This is the inboard half of a swing arm that is also the gearbox of a robot vacuum's left wheel.

Datum: pivot axis, x along the arm to the axle, y up, z outboard from the motor's front face. The motor, 24.4 across, lies on the pivot behind z 0: pilot 6.4, two M3 holes at y ±8.5. The pivot seat is a 28.4 bore in a wall 1.8 thick, z -3.5 to -1.7. Gear pins, 2 mm, stand at x 11, 22 and 33, starting at z 1, 1 and 4.4. Their gears, 17.3 across, start at z 2.4, 5.5 and 8.6. A bush, 9 outside, sits at x 46.2, z 2.2 to 8.2. A lid closes the case from z 6 and copies your outline.

The arm turns 28°, stopped in a slot 13.2 long, 17.8 above the pivot; at mid-travel it hangs 19.5° below level. A spring pulls 4.6 N at radius 30. The wheel carries 6.4 N. 200,000 a year, in dust.

One injection moulding in ABS does four jobs here: bearing, gear case, stop and spring anchor.

A hollow trunnion 28.2 mm across at its root surrounds the motor, with about 0.3 mm of play in its seat after draft, so the motor needs no room of its own. The floor is 1.8 mm thick and the walls 1.7 mm. Round the gears they leave about 0.6 mm.

The pins stand in blind 2.02 mm holes, so the lid keeps them captive. The bush presses into a boss, 0.08 mm tight over 2.8 mm, with a drafted lead-in.

The stop is a paddle at 109.5° to the arm, upright at mid-travel. In that slot 28° of swing leaves 4.2 mm for its thickness. It takes about (6.4 - 3) x 46/17.8 = 9 N when riding, close to the case, so it bends little. Beside it a lug 2 mm thick has a 2 mm eye for the spring. Three screw lobes spread round the outline take the lid's screws.

CAD program (CadQuery, mm):

```python
"""Left arm case."""

from math import cos, dist, atan2, degrees, radians, sin, tan
import cadquery as cq

THIN = 1.8
RIB_DRAFT = 0.6
ROOT_R = 0.7
PILOT = 1.75
CLEAR = 3.3
BOSS = 5.6
PINION, SPUR = (0.5, 11, 0.2), (0.5, 33, -0.2)
LAST_PINION, LAST_SPUR = (0.6, 12, 0.15), (0.6, 32, -0.15)
STAGE = PINION[0] * (PINION[1] + SPUR[1]) / 2
LAST_STAGE = LAST_PINION[0] * (LAST_PINION[1] + LAST_SPUR[1]) / 2
PIN_HOLE, PIN_PLAY = 2.02, 0.2                        # a gear pin lies captive between two blind holes
PIN_BOSS = 4
END_PLAY = 0.2
BUSH = (6, 9, 6)
SEAT_LAND = 2.8
MOTOR_D = 24.4
MOTOR_HOLES = 17
MOTOR_BOSS = 6.4
ARM_SEAM = 6
ARM_W = 16
DROP = 33.5
RISE = 28
ARM_L = 3 * STAGE + LAST_STAGE
ARM_R = (14.2, 11, 12.6)                              # case radius at motor, clusters and axle
ARM_LOBES = [(ARM_L + 14.9, 0, ARM_L, 0), (41, -14, ARM_L, 0), (11.5, 13.5, 11.5, 0)]  # screw, and where its lobe leads
CLUSTER_Z = (2.4, 5.5, 8.6)
BUSH_Z = (2.2, 18.4)
PADDLE_T = 4.2
PADDLE_R = 32.5
SPRING_R = 30
SPRING_LEAD = 9
LUG_W = 5.4
LUG_T = 2
LUG_HOLE = 2


def polar(r, angle):
    return r * cos(radians(angle)), r * sin(radians(angle))


def rect(x0, x1, y0, y1, z0, z1, lean=0):
    return (
        cq.Workplane("XY", origin=((x0 + x1) / 2, (y0 + y1) / 2, z0))
        .rect(x1 - x0, y1 - y0)
        .extrude(z1 - z0, taper=lean)
    )


def disc(d, place, z0, z1, lean=0):
    """A disc extruded from z0 to z1, narrowing by the draft angle lean on its way."""
    return cq.Workplane("XY", origin=(*place, z0)).circle(d / 2).extrude(z1 - z0, taper=lean)


def slot(a, b, w, z0, z1, lean=0):
    angle = degrees(atan2(b[1] - a[1], b[0] - a[0]))
    return (
        cq.Workplane("XY", origin=((a[0] + b[0]) / 2, (a[1] + b[1]) / 2, z0))
        .slot2D(dist(a, b) + w, w, angle)
        .extrude(z1 - z0, taper=lean)
    )


ARM_PINS = [(STAGE * k, 0) for k in (1, 2, 3)]
AXLE = (ARM_L, 0)
PADDLE_ANGLE = 90 + DROP - RISE / 2                   # upright at half travel
PIN_Z = (1, 1, 4.4)
LUG_AT = polar(SPRING_R, PADDLE_ANGLE - SPRING_LEAD)


def arm_plan(w, floor):
    """The bodies that make up the arm, w inside its outline, from the seam down to the floor."""
    return [
        disc(2 * (ARM_R[0] - w), (0, 0), ARM_SEAM, floor, RIB_DRAFT),
        rect(0, ARM_L, w - 10, 10 - w, ARM_SEAM, floor, RIB_DRAFT),
        *[disc(2 * (ARM_R[1] - w), place, ARM_SEAM, floor, RIB_DRAFT) for place in ARM_PINS],
        disc(2 * (ARM_R[2] - w), AXLE, ARM_SEAM, floor, RIB_DRAFT),
    ]


# arm, with the paddle and the screw lobes
part, *others = arm_plan(0, 0)
for body in others:
    part = part.union(body)
paddle = rect(ARM_R[0] - 1, PADDLE_R, -PADDLE_T / 2, PADDLE_T / 2, ARM_SEAM, 0, RIB_DRAFT)
part = part.union(paddle.rotate((0, 0, 0), (0, 0, 1), PADDLE_ANGLE))
for lobe in ARM_LOBES:
    part = part.union(slot(lobe[2:], lobe[:2], BOSS, ARM_SEAM, 0, RIB_DRAFT))

# trunnion, round the motor
part = part.union(disc(2 * ARM_R[0] - 0.2, (0, 0), 0, -7, 0.9))
part = part.cut(disc(MOTOR_D + 0.2, (0, 0), 0, -8, -0.9).faces(">Z").edges().fillet(ROOT_R))

# gear room
for body in arm_plan(1.7, THIN):
    part = part.cut(body.faces("<Z").edges().fillet(ROOT_R))

# pin bosses and bush boss, the tall ones with rounded roots
for place, z in zip(ARM_PINS, CLUSTER_Z):
    part = part.union(disc(PIN_BOSS, place, z - END_PLAY, 1, -RIB_DRAFT))
part = part.union(disc(BUSH[1] + 3.2, AXLE, BUSH_Z[0] + BUSH[2], 1, -RIB_DRAFT))
part = (
    part.edges("%CIRCLE")
    .filter(lambda e: abs(e.Center().z - THIN) < 0.01 and e.radius() < 7 and e.Center().x > 1.5 * STAGE)
    .fillet(ROOT_R)
)

# press seat for the bush: straight at the floor, then drafted as a lead-in
part = part.cut(disc(BUSH[1] - 0.08, AXLE, BUSH_Z[0], BUSH_Z[0] + SEAT_LAND))
part = part.cut(disc(BUSH[1] - 0.08, AXLE, BUSH_Z[0] + SEAT_LAND, ARM_W, -1))
part = part.cut(disc(BUSH[0] + 1, AXLE, 1.4, BUSH_Z[0], -3))

for place, z in zip(ARM_PINS, PIN_Z):
    part = part.cut(disc(PIN_HOLE, place, z - PIN_PLAY, ARM_W))

# motor boss and screws
part = part.cut(disc(MOTOR_BOSS + 0.1, (0, 0), -1, THIN + 1))
for y in (MOTOR_HOLES / 2, -MOTOR_HOLES / 2):
    part = part.cut(disc(CLEAR, (0, y), -1, THIN + 1))

# drafted pilot holes, PILOT across where a screw grips, 3 below the mouth
for lobe in ARM_LOBES:
    d = PILOT - 2 * (ARM_SEAM - 3) * tan(radians(RIB_DRAFT))
    part = part.cut(disc(d, lobe[:2], 0, ARM_SEAM, -RIB_DRAFT))

# eye for the spring
part = part.union(slot(polar(SPRING_R - 0.6, PADDLE_ANGLE - 2), LUG_AT, LUG_W, ARM_SEAM, ARM_SEAM - LUG_T))
part = part.cut(disc(LUG_HOLE, LUG_AT, ARM_SEAM, ARM_SEAM - LUG_T))

result = part
```
